Sand must not get into an electronics housing through the slits beside its floor. The housing's outer sheet slides on from the front, over a fixed floor. This part fills the slit on one side; left and right make two a year.

Datum: the inner face of the side sheet (y = 0), the underside of the floor (z = 0), the outside of the back wall (x = 0).
- The floor's edge is 1 mm thick and stands 3 mm from the side sheet.
- The slit runs from x = 0 to the front sheet's inner face at x = 176. The inside corner there has a radius of 3 mm.
- The side sheet ends at z = −2.
- Up to x = 24 a flange of the back wall, 1 mm thick, lies against the side sheet from z = 5 upward.
- The part stays in the outer sheet when that is drawn off.

A 3 mm slit with a sheet edge sliding along it wants something soft that needs no exact fit. I use closed-cell EPDM foam, which doesn't soak up water, glued to the side sheet.

The strip is 4.2 mm thick when free. The floor's edge presses it to 3 mm, a squeeze of 29 %. It is 8 mm high. Set flush with the sheet's lower edge, it reaches from 2 mm below the floor to 6 mm above its underside, so the thin edge lands well inside the foam. At the back its top is pressed 1 mm against the flange, which closes the gap there. The flange slides along the very face that the foam is glued to, and would scrape a glued top off it. So over the last 24 mm at the back the top 2 mm of that face gets no glue, and as the sheet slides home the foam is tucked under the flange from above with a thin steel rule, while the housing's top is still open.

It runs the full 176 mm, and one end is rounded to 3 mm to fill the front corner. The section is the same all the way up, so the strip turned over fits the other side. A laser cuts it from sheet without a die.

CAD program (CadQuery, mm):

```python
"""Floor seal. Here z = 0 is the side sheet's lower edge, 2 mm below the floor's underside."""

import cadquery as cq

FRAME_W = 305
FRONT_X = 437.5
FLOOR_SEAL_W = 4.2
FLOOR_SEAL_H = 8
HOUSING_BACK = FRONT_X + FRAME_W / 2
HOUSING_FRONT = 767
SHELL_T = 1

HOUSING_L = HOUSING_FRONT - HOUSING_BACK

front = HOUSING_L - SHELL_T
seal = (
    cq.Workplane("XY", origin=(0, -FLOOR_SEAL_W, 0))
    .box(front, FLOOR_SEAL_W, FLOOR_SEAL_H, centered=False)
    .edges("|Z and >X and >Y")
    .fillet(3)
)

result = seal
```
